- Turns 18 mm of an air cylinder's stroke into a crank's quarter turn.
- Datum: the cylinder rod's axis. The rod ends in an M3 thread, 5 mm of it for this piece.
- The crank pin is 4 mm, hardened and upright. With the rod drawn back, it stands 9 mm ahead of the rod's tip.
- During the stroke the pin wanders across the rod's axis, from 3.0 mm on the spindle's side to 0.7 mm on the other and back.
- The crank's top is 3.5 mm below the axis. The pin's top is 2.5 mm above it.
- An 8 mm spindle stands upright, 12 mm to the side of the axis, and the yoke passes it.
- Load 14 N, reversing.
- 300 a year.

The pin moves both along and across the rod, so it needs a cross slot. The slot is 4.06 mm wide with 7 mm between its end centres. That allows 3.5 mm either way, where the pin uses 3.0.

The head is 12 x 14 mm. Half of 14 is 7 mm, which leaves 1 mm to the spindle as the yoke goes by. The walls that take the push are 4 mm thick.

It is 6 mm thick, which leaves 0.5 mm over the crank. The pin bears on 5.5 mm of that: 14 / (4 × 5.5) = 0.6 N/mm². Phosphor bronze slides well on a hardened pin at so low a pressure.

A tail 7 mm wide reaches back to the rod. A solid tail would give the rod nothing to screw into, so there is a hole in the middle of its end face, drilled 2.5 mm, 7 mm deep, and tapped M3 for 6 mm. The rod enters 5 mm of that. Above and below the thread, 1.5 mm of bronze is left. The outline and slot are milled from plate, with 1.7 mm corners that a 3 mm cutter can finish.

The part in CadQuery (millimetres):

```python
"""Yoke."""

import cadquery as cq

CRANK_PIN = 4
YOKE_T = 6
YOKE_TAIL = 14
POINT = 0.3
CUTTER_R = 1.7  # inside corners that a 3 mm cutter finishes


class RodThread:
    """The M3 hole in the tail's end, for the cylinder's rod."""
    d, pitch = 3, 0.5
    at = (-YOKE_TAIL, 0, 0)
    full, depth = 6, 7  # the thread's depth, and the drill's


def core(bore):
    """The drill that opens a hole."""
    return round(bore.d - bore.pitch, 2)


def drill(bore):
    """The tapped hole, along +X."""
    r, small = bore.d / 2, core(bore) / 2
    return (
        cq.Workplane("XY", origin=bore.at)
        .polyline([
            (0, 0),
            (0, r),
            (bore.full, r),
            (bore.full, small),
            (bore.depth, small),
            (bore.depth + 2 * POINT * small, 0),
        ])
        .close()
        .revolve(360, (0, 0), (1, 0))
    )


tail = cq.Workplane("XY").box(YOKE_TAIL, 7, YOKE_T).translate((-YOKE_TAIL / 2, 0, 0))

yoke = (
    cq.Workplane("XY")
    .box(12, 14, YOKE_T)
    .union(tail)
    .edges("|Z and (not <X)")
    .fillet(CUTTER_R)
    .faces(">Z")
    .workplane(origin=(0, 0, 0))
    .slot2D(7 + CRANK_PIN + 0.06, CRANK_PIN + 0.06, 90)
    .cutThruAll()
    .cut(drill(RodThread))
)

result = yoke
```
